Join a robot's head frame to its nod axis, one piece per side. The head's two sides mirror each other, and each is the same above and below the axis; one part for both would be welcome. 3,000 a year.

Datum: nod axis at the head's middle; x sideways, y back, z up, in mm. The stub shaft ends in a 49 mm flange at x 55.5, with four M4 threads on a 41 mm circle, at 45° to the vertical. The head frame's rear face is at y −92.5, with 3.4 mm holes at x 77, z ±34, reached from the front only.

The head nods 22° up and 15° down, plus 1.5° each way. On one side a nut on the drive's shaft, 18.5 mm across corners, turns in the plane x 55.5, 48 mm straight below the axis; it doesn't nod. Stay within 105 mm of the axis, where the neck shield passes.

Worst load, on one side: 130 N vertical at the stub's bearing, x 34.5, and 9 N m about the axis.

An L in 2 mm steel joins flange and head frame, laser-cut, bent once and zinc plated.

The upright leaf lies on the stub's flange with four 4.5 mm holes. It is 90 mm high at the frame and tapers to 54 mm behind the axis. The taper is needed: with the head fully down, the edge passes the drive's nut with about 3 mm to spare. The foot turns outward, flat on the frame, and has two 4.2 mm holes for press-in M3 nuts, because screws can only come from the front.

A 40 × 48 mm window leaves strips at least 12 mm high. The bearing lies 22 mm off the sheet and twists it: 130 × 22/60 × 20/8 mm³ = 120 MPa in the strips, plus about 30 from bending in its plane. The steel yields at 355.

The outline is the same above and below the axis, so one part turned over fits the other side. The bend's inside radius is 2 mm, which calls for the cold-forming grade.

The part in build123d (millimetres):

```python
"""Head cheek."""

import math
from build123d import *

SHEET = 2
LIGHT_SHEET = 1.5
WINDOW_R = 8
FLANGE_PCD = 41
STUB_TOP = 28
FORK_X = 27.5
FACE_PLATE_Y = -94
CRADLE_SCREWS = [(x, z) for x in (-77, 77) for z in (-34, 34)]
CRADLE_X = FORK_X + STUB_TOP
X, Y, Z = Vector(1, 0, 0), Vector(0, 1, 0), Vector(0, 0, 1)


def polar(r, angle):
    return r * math.cos(math.radians(angle)), r * math.sin(math.radians(angle))


def circle_of(pcd, count, first=0):
    return [polar(pcd / 2, first + k * 360 / count) for k in range(count)]


def upright(y):
    """Sketch plane with x and z as its axes; it extrudes toward -y."""
    return Plane.XZ.offset(-y)


def sketch(points, plane=Plane.XY):
    """A closed outline; a third number rounds that corner, a list among the points is a spline."""
    edges, corners = [], []
    ends = [(p[0], p[-1]) if isinstance(p, list) else (p[:2], p[:2]) for p in points]
    for p, (_, here), (there, _) in zip(points, ends, ends[1:] + ends[:1]):
        if isinstance(p, list):
            edges.append(Edge.make_spline([Vector(*q) for q in p]))
        elif len(p) > 2:
            corners.append(p)
        if math.dist(here, there) > 1e-6:
            edges.append(Edge.make_line(here, there))
    face = Face(Wire(edges))
    for x, y, r in corners:
        face = face.fillet_2d(r, [face.vertices().sort_by_distance((x, y, 0))[0]])
    return plane * (face if face.normal_at().Z > 0 else -face)


def oblong(w, h, r=0, centre=(0, 0), plane=Plane.XY):
    r = min(r, min(w, h) / 2 - 0.05)
    return sketch([(centre[0] + sx * w / 2, centre[1] + sy * h / 2, *([r] if r else [])) for sx, sy in ((-1, -1), (1, -1), (1, 1), (-1, 1))], plane)


def prism(face, way):
    return Solid.extrude(face, way)


def rod(d, start, way, length, end_d=None):
    plane = Plane(start, z_dir=way)
    return Solid.make_cylinder(d / 2, length, plane) if end_d is None else Solid.make_cone(d / 2, end_d / 2, length, plane)


def cut(*tools):
    add(list(tools), mode=Mode.SUBTRACT)


def drill(d, spots, plane=Plane.XY, depth=None):
    """Holes at the spots of a plane: from it along its normal, or through a sheet that lies on it."""
    cut(*[rod(d, plane.from_local_coords((*p, 0 if depth else -4)), plane.z_dir, depth or 8) for p in spots])


def flange(start, along, width, out, up, height, t):
    """A bend of inside radius t and its leg. start: where the bend begins, on the sheet's inner face; height: from that face."""
    k, plane = math.sqrt(0.5), Plane(start, x_dir=out, z_dir=out.cross(up))
    edges = [Edge.make_three_point_arc((0, 0), (t * k, t - t * k), (t, t)), Edge.make_three_point_arc((2 * t, t), (2 * t * k, t - 2 * t * k), (0, -t))]
    edges += [Edge.make_line(a, b) for a, b in (((t, t), (t, height)), ((t, height), (2 * t, height)), ((2 * t, height), (2 * t, t)), ((0, -t), (0, 0)))]
    return prism(plane * Face(Wire(edges)), along * width)


SMALL_CLINCH_HOLE = 4.2
FLANGE_HOLES = circle_of(FLANGE_PCD, 4, 45)


def windows(rows, plane):
    cut(*[prism(oblong(w, h, WINDOW_R, centre, plane.offset(-4)), plane.z_dir * 8) for w, h, *centre in rows])


t, front, wall = SHEET, FACE_PLATE_Y + LIGHT_SHEET + 2 * SHEET, Plane.YZ.offset(CRADLE_X)
with BuildPart() as cheek:
    extrude(sketch([(front, 45), (front, -45), (27, -27, 14), (27, 27, 14)], wall), t)
    add(flange((CRADLE_X + t, front, -45), Z, 90, -Y, X, 29, t))
    drill(4.5, FLANGE_HOLES, wall)
    windows([(40, 48, -52, 0)], wall)
    drill(SMALL_CLINCH_HOLE, CRADLE_SCREWS, upright(front - t))

result = cheek.part
```
